A pump's deck has an opening for its motor, and liquid from leaking syringes can run round that opening, beneath a metal plate. This seal keeps it out of the electronics below.
- Opening: 96 × 51 mm, corner radius 3 mm.
- Round it stands a flat kerb, 5.4 mm wide and 0.9 mm high, on which the seal lies.
- The plate is screwed down 2.1 mm above the kerb and stays there for years.
- The plate's screws are small and sit in plastic, so the seal must not push hard.
- Contact with water, samples and 70% ethanol.
- 1,500 a year.

The gap is 2.1 mm and the plate must not be forced up, which calls for a soft foam rather than solid rubber. It must be closed-cell, since open cells would soak up the liquid and let it through, and of low compression set, since it stays squeezed for years. I make it 3 mm thick, so closing the plate squeezes it by 30%. Should the gap come out at 2.4 mm, a fifth of squeeze is left.

The frame covers the kerb exactly: 106.8 × 61.8 mm outside, with a web of 5.4 mm. Its corners are round, 3 mm inside and 8.4 mm outside, so the web keeps its width there and a steel-rule die cuts it cleanly. One closed ring has no joint that could leak. It is bonded to the kerb so that it can't shift while the plate comes down. The foam's resistance to ethanol is to be tested.

The part in build123d (millimetres):

```python
"""Deck seal. x counts from the middle of the deck's width, so the opening's centre is at x = -90; z counts from the top of the kerb."""

from build123d import *

MOTOR_GAP_X, MOTOR_GAP, MOTOR_GAP_R = -90, (96, 51), 3  # opening in the deck
KERB_W = 5.4
SEAL_T = 3
CUT = Mode.SUBTRACT


def motor_gap(grow=0):
    return Pos(MOTOR_GAP_X, 0) * RectangleRounded(MOTOR_GAP[0] + 2 * grow, MOTOR_GAP[1] + 2 * grow, MOTOR_GAP_R + grow, mode=Mode.PRIVATE).face()


with BuildPart() as seal:
    with BuildSketch():
        add(motor_gap(KERB_W))
        add(motor_gap(), mode=CUT)
    extrude(amount=SEAL_T)

result = seal.part
```
